The rear chamber of a miniature cylinder needs a closure. It sits in a 7 mm recess in an anodised body. Count from the recess's inner shoulder, where the hole narrows to 6.4 mm: the flat pilot of the end plate, 6.94 mm across, closes the recess at 2.85 mm.

Air at 0.7 MPa pushes the closure towards the pilot. On the return stroke the piston's 3 mm tail lands on its inner face with 11.3 N, up to 180 times a minute, and must stop 2.7 mm short of the pilot. The end plate has to seat on the body, so the closure must not be pinched between shoulder and pilot. Seal it to the recess with a 5.5 × 0.8 mm O-ring. Temperature −10 to 60 °C; 5,000 a year.

Nothing here needs metal. The pilot backs the whole face against 0.7 × π/4 × 7² = 27 N of air, and the tail's landing is 11.3/7.1 = 1.6 MPa. Acetal takes both and is kinder to a steel tail than a metal face.

The disc is 2.7 mm thick, which sets the piston's stop. It has 0.15 mm of float to the shoulder, so the end plate always seats first. Air and piston both push it onto the pilot.

At 6.9 mm it slides into the recess, with a lead-in at the front edge. A groove 1.1 mm wide and 5.7 mm at the root stretches the O-ring slightly and squeezes it 0.15 mm, or 19%.

I turn it from rod, because a moulding's parting line could cross the groove and leak.

CAD program (CadQuery, mm):

```python
"""Cap, turned about y. y = 0 is its front face, where the tail lands, and y runs towards the pilot.

With the cap on the pilot, y = 0 lies 2.85 - 2.7 = 0.15 mm from the recess's inner shoulder.
"""

import cadquery as cq

CAP_L = 2.7
LEAD_R, LEAD_L = 0.15, 0.3  # lead-in at the front edge, across and along the axis
CAP_D = 6.9
CAP_GROOVE_D = 5.7
CAP_GROOVE_W = 1.1

GROOVE_Y = (CAP_L - CAP_GROOVE_W) / 2

result = (
    cq.Workplane("XY")
    .polyline(
        [
            (0, 0),
            (CAP_D / 2 - LEAD_R, 0),
            (CAP_D / 2, LEAD_L),
            (CAP_D / 2, GROOVE_Y),
            (CAP_GROOVE_D / 2, GROOVE_Y),
            (CAP_GROOVE_D / 2, GROOVE_Y + CAP_GROOVE_W),
            (CAP_D / 2, GROOVE_Y + CAP_GROOVE_W),
            (CAP_D / 2, CAP_L),
            (0, CAP_L),
        ]
    )
    .close()
    .revolve(360, (0, 0, 0), (0, 1, 0))
)
```
